One upright shaft drives everything that feeds balls in our launcher. Take heights from the top of the lower bush's flange.

The lower bush suits a 6 mm journal and ends at -10.5; the shaft must be held there against lifting. The upper bush, for 8 mm, spans 117.5 to 128. A gear sits from 0.2 to 14 and a cam from 14 to 21.5. Both are plastic, with 8.1 mm sockets that have one flat 3.26 from the axis. A disc hub with an 8 mm bore clamps by an M4 set screw at 140. A soft stirrer pushes on by hand from 212.3, in a socket 9.7 deep with a flat. Cam, disc and stirrer must keep a fixed angle to each other.

The shaft goes in last, from above, and has to find gear and cam out of sight when they stand up to 0.3 mm off centre. Torque is 0.3 N m, or 1.2 N m in a jam. Balls and fingers touch the top end. 20,000 a year.

I start from 8 mm bright bar in free-cutting steel, so most of the length needs no turning. In a jam, 1.2 N m gives only about 12 MPa of shear in the round section; the bushes and sockets set the diameter, not strength.

The lower end is turned to 6 mm, and a groove takes an E-clip just below the bush. Above the bush a cone 1.7 mm long widens to the full 8 mm, so the shaft can't drop through. As the shaft comes down, the cone pulls gear and cam onto the axis.

Three flats, all 3.2 mm from the axis, are milled on the same side, so the parts can only sit at one angle to each other. The first takes the drive from the gear and turns the cam, the second takes the set screw, and the third, at the top, drives the stirrer. The shaft is 235.5 mm long, chamfered at both ends, and plated because hands reach it.

The model, in CadQuery:

```python
"""Feed shaft, upright as in the machine. The top of the lower bush's flange, the brief's zero, lies at z = 159."""

import cadquery as cq

WALL = 2.5
PLAY = 0.2
LEAD_IN = 0.4
BUSH_L = 9
BUSH_FLANGE = 1.5
GROOVE_W = 0.75
CHASSIS_T = 2
CHASSIS_Z = 153
FLOOR_Z = CHASSIS_Z + CHASSIS_T
CASE_FLOOR_Z = FLOOR_Z + WALL
CAM_Z = 173
CAM_H = 7.5
SHAFT_D, SHAFT_FLAT, SHAFT_END_D, SHAFT_Z0, SHAFT_Z1 = 8, 3.2, 6, 145.5, 381
SHAFT_STEP_Z, SHAFT_CONE_L, SHAFT_GROOVE_D = CASE_FLOOR_Z + BUSH_FLANGE, 1.7, 4  # the cone centres cam and gear as the shaft goes in
SHAFT_GROOVE_Z = CASE_FLOOR_Z - BUSH_L - PLAY - GROOVE_W
SHAFT_FLATS = ((SHAFT_STEP_Z, CAM_Z + CAM_H + PLAY), (295, 303), (371, SHAFT_Z1))  # gear and cam, set screw, stirrer


def turned(points):
    """Revolves a half section (radius, z) about z."""
    return cq.Workplane("XZ").polyline(points).close().revolve(360, (0, 0), (0, 1))


def shaft_end(d, groove_d, z0, groove_z):
    """Half section of a chamfered shaft end with its clip groove."""
    return [(0, z0), (d / 2 - LEAD_IN, z0), (d / 2, z0 + LEAD_IN), (d / 2, groove_z), (groove_d / 2, groove_z),
            (groove_d / 2, groove_z + GROOVE_W), (d / 2, groove_z + GROOVE_W)]


def mill_flat(body, flat, z0, z1):
    return body.cut(cq.Workplane("XY", origin=(flat, 0, z0)).box(5, 12, z1 - z0, centered=(False, True, False)))


r = SHAFT_D / 2
shaft = turned(shaft_end(SHAFT_END_D, SHAFT_GROOVE_D, SHAFT_Z0, SHAFT_GROOVE_Z) + [
    (SHAFT_END_D / 2, SHAFT_STEP_Z), (r, SHAFT_STEP_Z + SHAFT_CONE_L), (r, SHAFT_Z1 - LEAD_IN), (r - LEAD_IN, SHAFT_Z1), (0, SHAFT_Z1)])
for z0, z1 in SHAFT_FLATS:
    shaft = mill_flat(shaft, SHAFT_FLAT, z0, z1)

result = shaft
```
